- Turns with a robot's upper arm and meets fixed rubber pads at both ends of the shoulder's swing.
- Datum: shoulder axis, and the free face of the reducer flange that turns with the arm. Angles count upward from forward, arm upright.
- Flange: 222 mm across, 15 thick, with M8 screws on a 204 circle at 11.25° and every 22.5° on. Inside the screws the reducer's body, 188 across, stands 10 mm in front of the flange face.
- Pads: on a fixed block straight above the axis. Their faces stand 34 mm either side of the vertical plane, 112 to 132 mm from the axis, and reach from 13 mm behind the flange face to 7 in front.
- Swing: 90° back to 155° forward, free; stopped within 5° beyond.
- The fixed shoulder stands 15 mm in front of the flange face.
- An 8 mm gauge pin must pass through into the shoulder at radius 124, −84.25°.
- Load: 1900 N m. Quantity: 1500 yearly.

The pads sit outside the flange and partly behind its face, so the dog has to reach round the rim. I mill it from S355 plate as an arc 21 mm thick. Over the flange it is cut down to 8 mm, which leaves room for low screw heads under the shoulder. Outside radius 111.5 it keeps its full depth and covers the pads' width.

Its flanks aren't radial. Each lies parallel to the pad at the moment they meet, so the pad is pressed square. The free swing is 250°. Centred on the screw at −56.25°, the dog stops the arm 1.25° past one end and 3.75° past the other.

At about 121 mm the load is 1900 / 0.121 = 15.7 kN, or 18.6 kN at the screw circle. Five M8 screws take it. Even with no friction their mean shear round the circle is 18 600 / (5 × 36.6) = 102 MPa, and the one nearest the pad takes about 225.

The gauge hole is reamed right through. Oiled blackening is enough against rust.

CAD program (FreeCAD, mm):

```python
"""Stop dog. The origin is on the shoulder axis, 8 mm in front of the flange face; z points back towards the arm, and x lies at -56.25 degrees, through the middle screw."""

import math
import FreeCAD as App
import Part
from FreeCAD import Vector

ORIGIN_PIN = 8  # gauge: diameter of the pin that sets the shoulder's zero
REDUCER_CIRCLE, REDUCER_SCREWS = 204, 16
BLOCK_WIDE = 60
STOP_PAD = 4
DOG_REACH = 55
DOG_THICK, DOG_WIDE, DOG_RADII, DOG_ORIGIN = 8, 21, (94.6, 111.5, 136), (124, -28)


def polar(radius, angle, centre=(0, 0)):
    return centre[0] + radius * math.cos(math.radians(angle)), centre[1] + radius * math.sin(math.radians(angle))


def swung(u, v, angle, centre=(0, 0)):
    """The point (u, v) of a frame that is turned about centre."""
    return polar(v, angle + 90, polar(u, angle, centre))


def tangents(rim):
    """For each circle of a rim: where the outline meets it, its middle on it, and where it leaves."""
    normals = []
    for (u, v, r), (p, q, s) in zip(rim, rim[1:] + rim[:1]):
        normals.append(math.degrees(math.atan2(q - v, p - u) - math.acos((r - s) / math.hypot(p - u, q - v))))
    out = []
    for (u, v, r), a, b in zip(rim, normals[-1:] + normals, normals):
        sweep = (b - a) % 360 if r > 0 else -((a - b) % 360)
        out.append([Vector(*polar(r, angle, (u, v)), 0) for angle in (a, a + sweep / 2, b)])
    return out


def outline(rim):
    """The face inside a rim."""
    marks = tangents(rim)
    edges = []
    for here, there in zip(marks, marks[1:] + marks[:1]):
        edges.append(Part.Arc(*here).toShape())
        edges.append(Part.LineSegment(here[2], there[0]).toShape())
    return Part.Face(Part.Wire(edges))


DOG_SPOTS = [polar(REDUCER_CIRCLE / 2, k * 360 / REDUCER_SCREWS) for k in range(-2, 3)]
DOG_FLANK = BLOCK_WIDE / 2 + STOP_PAD
DOG_HALF = [(*swung(128, -DOG_FLANK - 3, DOG_REACH), 3), (*swung(114, 6.5 - DOG_FLANK, DOG_REACH), -6.5), (*polar(103, 46), 8)]
DOG_RIM = [*((u, -v, r) for u, v, r in DOG_HALF[::-1]), (0, 0, DOG_RADII[2]), *DOG_HALF, (0, 0, -DOG_RADII[0])]

dog = outline(DOG_RIM).extrude(Vector(0, 0, DOG_WIDE))

# room for the reducer's flange
dog = dog.cut(Part.makeCylinder(DOG_RADII[1], DOG_WIDE - DOG_THICK + 1, Vector(0, 0, DOG_THICK)))

# screws
for x, y in DOG_SPOTS:
    dog = dog.cut(Part.makeCylinder(8.4 / 2, DOG_THICK + 2, Vector(x, y, -1)))

# J2 origin
dog = dog.cut(Part.makeCylinder(ORIGIN_PIN / 2, DOG_WIDE + 2, Vector(*polar(*DOG_ORIGIN), -1)))

result = dog.removeSplitter()
Part.show(result)
```
